- Two of these, face to face, grip the end of a drone's arm and carry a lift motor on top.
- The arm is a carbon tube, 20 mm outside. Its axis is the datum.
- The motor stands on a round plate, 52 mm across and 2.5 mm thick. Two M3 × 35 bolts, 43 mm apart across the arm, pass through plate, both pieces, a 9 × 0.8 mm washer and a 4 mm nut.
- The bolts are tightened to 0.4 N m, about 670 N each. They alone must stop the motor from turning on the tube.
- The motor pulls up with 23 N and reacts with up to 0.5 N m.
- Outdoor use, with vibration. Mass at the arm's end should be low.
- 800 a year.

At 800 a year a mould pays, if it is simple. One shape serves above and below the arm, and sleeve, ribs and bolt holes all draw in one direction, so the tool needs no slides. Glass-filled PA6 gives the stiffness to hold a clamp load.

Each half is 13 mm from back to arm axis. Two halves, plate, washer and nut make 33.3 mm, which suits the 35 mm bolt. The sleeve's edges stop 0.4 mm short of the axis; the 0.8 mm gap lets the bolts squeeze the tube.

The flange is 52 mm across, like the motor's plate, and 4 mm thick round the bolts, with a boss that makes it 5.5 mm at each bolt. Ribs beside the bolts carry their pull to the sleeve. Pockets are cored from the arm's side down to a 2 mm floor, so the back stays whole and flat. There the washer spreads 670 N over 54 mm², about 12 MPa.

The model, in CadQuery:

```python
"""Motor saddle. A round flange with a half sleeve for the arm, a swept rib along the rim at each end, and one on each side of a bolt.

The back lies on z = 0; the arm's axis runs along x at z = 13.
"""

import math
import cadquery as cq

M3_CLEAR = 3.4
DRAFT = 1
ARM_D = 20
CLAMP_SLIT = 0.8
SADDLE_D, SADDLE_H, SADDLE_FLANGE, SADDLE_WALL, SADDLE_BOLTS, SADDLE_RIBS = 52, 13, 4, 2, 43, 9
SADDLE_BOSS_D, SADDLE_BOSS_H = 10, 1.5  # round a bolt; its flank runs out into both ribs
SADDLE_CORE, SADDLE_CORES = (8.5, 3.5), 15.5  # cored from the arm's side, so that the back stays whole between the bolts
CORE_R = 1.2

rim, sleeve, top = SADDLE_D / 2, ARM_D / 2 + SADDLE_WALL, SADDLE_H - CLAMP_SLIT / 2
flare = SADDLE_H * math.tan(math.radians(DRAFT))
pocket_r = rim - SADDLE_WALL - 0.3
core_pitch = SADDLE_RIBS + SADDLE_WALL


def pocket(sx, sy, grow):
    """The outline between a bolt's rib, the sleeve and the rim, in the quadrant of the signs sx and sy."""
    x = SADDLE_RIBS / 2 + SADDLE_WALL + 0.25 - grow
    y = sleeve - 0.1 - grow
    r = pocket_r + grow
    mid = r * math.sqrt(0.5)
    return (
        cq.Workplane("XY")
        .moveTo(sx * x, sy * y)
        .lineTo(sx * math.sqrt(r**2 - y**2), sy * y)
        .threePointArc((sx * mid, sy * mid), (sx * x, sy * math.sqrt(r**2 - x**2)))
        .close()
        .val()
    )


def end_core(sx, sy, grow):
    """The outline of an outermost core, cut off by the rim."""
    left = 2 * core_pitch - SADDLE_CORE[0] / 2 - grow
    middle = SADDLE_CORES / 2
    low = middle - SADDLE_CORE[1] / 2 - grow
    high = middle + SADDLE_CORE[1] / 2 + grow
    r, c = pocket_r + grow, CORE_R + grow
    bulge = c * (1 - math.sqrt(0.5))
    return (
        cq.Workplane("XY")
        .moveTo(sx * math.sqrt(r**2 - low**2), sy * low)
        .threePointArc(
            (sx * math.sqrt(r**2 - middle**2), sy * middle),
            (sx * math.sqrt(r**2 - high**2), sy * high),
        )
        .lineTo(sx * (left + c), sy * high)
        .threePointArc((sx * (left + bulge), sy * (high - bulge)), (sx * left, sy * (high - c)))
        .lineTo(sx * left, sy * (low + c))
        .threePointArc((sx * (left + bulge), sy * (low + bulge)), (sx * (left + c), sy * low))
        .close()
        .val()
    )


def drafted(outline, sx, sy):
    """A tool that widens from the outline on the floor to the one at its mouth."""
    floor = outline(sx, sy, 0).translate(cq.Vector(0, 0, SADDLE_WALL))
    mouth = outline(sx, sy, flare).translate(cq.Vector(0, 0, SADDLE_WALL + SADDLE_H))
    return cq.Workplane(obj=cq.Solid.makeLoft([floor, mouth], True))


quadrants = [(sx, sy) for sx in (-1, 1) for sy in (-1, 1)]

saddle = (
    cq.Workplane("YZ")
    .moveTo(-sleeve, top)
    .lineTo(sleeve, top)
    .radiusArc((rim - 3, SADDLE_FLANGE), -16)
    .lineTo(rim + 1, SADDLE_FLANGE)
    .lineTo(rim + 1, 0)
    .lineTo(-rim - 1, 0)
    .lineTo(-rim - 1, SADDLE_FLANGE)
    .lineTo(3 - rim, SADDLE_FLANGE)
    .radiusArc((-sleeve, top), -16)
    .close()
    .extrude(rim + 1, both=True)
)
for sx, sy in quadrants:
    saddle = saddle.cut(drafted(pocket, sx, sy))

# the room round the bolts, between their ribs
room_w, room_l = SADDLE_RIBS - 0.5, rim + 1 - (sleeve - 0.1)
room_y = (rim + 1 + sleeve - 0.1) / 2
for y in (-room_y, room_y):
    room = (
        cq.Workplane("XY", origin=(0, y, SADDLE_FLANGE))
        .rect(room_w, room_l)
        .workplane(offset=SADDLE_H)
        .rect(room_w + 2 * flare, room_l + 2 * flare)
        .loft(ruled=True)
    )
    saddle = saddle.cut(room)

boss = cq.Workplane(
    obj=cq.Solid.makeCone(SADDLE_BOSS_D / 2, SADDLE_BOSS_D / 2 - SADDLE_BOSS_H, SADDLE_BOSS_H)
)
for y in (-SADDLE_BOLTS / 2, SADDLE_BOLTS / 2):
    saddle = saddle.union(boss.translate((0, y, SADDLE_FLANGE)))
saddle = saddle.intersect(cq.Workplane(obj=cq.Solid.makeCone(rim, rim - flare, SADDLE_H)))

# cored, with webs in line with the bolts' ribs
core_floor = cq.Sketch().rect(*SADDLE_CORE).vertices().fillet(CORE_R)
core_mouth = (
    cq.Sketch()
    .rect(SADDLE_CORE[0] + 2 * flare, SADDLE_CORE[1] + 2 * flare)
    .vertices()
    .fillet(CORE_R + flare)
)
core = (
    cq.Workplane("XY", origin=(0, 0, SADDLE_WALL))
    .placeSketch(core_floor, core_mouth.moved(cq.Location(cq.Vector(0, 0, SADDLE_H))))
    .loft(ruled=True)
)
for x in (-core_pitch, 0, core_pitch):
    for y in (-SADDLE_CORES / 2, SADDLE_CORES / 2):
        saddle = saddle.cut(core.translate((x, y, 0)))
for sx, sy in quadrants:
    saddle = saddle.cut(drafted(end_core, sx, sy))

floors = cq.selectors.BoxSelector(
    (-rim, -rim, SADDLE_WALL - 0.1), (rim, rim, SADDLE_WALL + 0.1), boundingbox=True
)
saddle = saddle.faces(floors).edges().fillet(SADDLE_WALL / 2)

arm = cq.Workplane("YZ", origin=(0, 0, SADDLE_H)).circle(ARM_D / 2).extrude(rim + 1, both=True)
bolts = cq.Workplane("XY").rarray(1, SADDLE_BOLTS, 1, 2).circle(M3_CLEAR / 2).extrude(SADDLE_H)
result = saddle.cut(arm).cut(bolts)
```
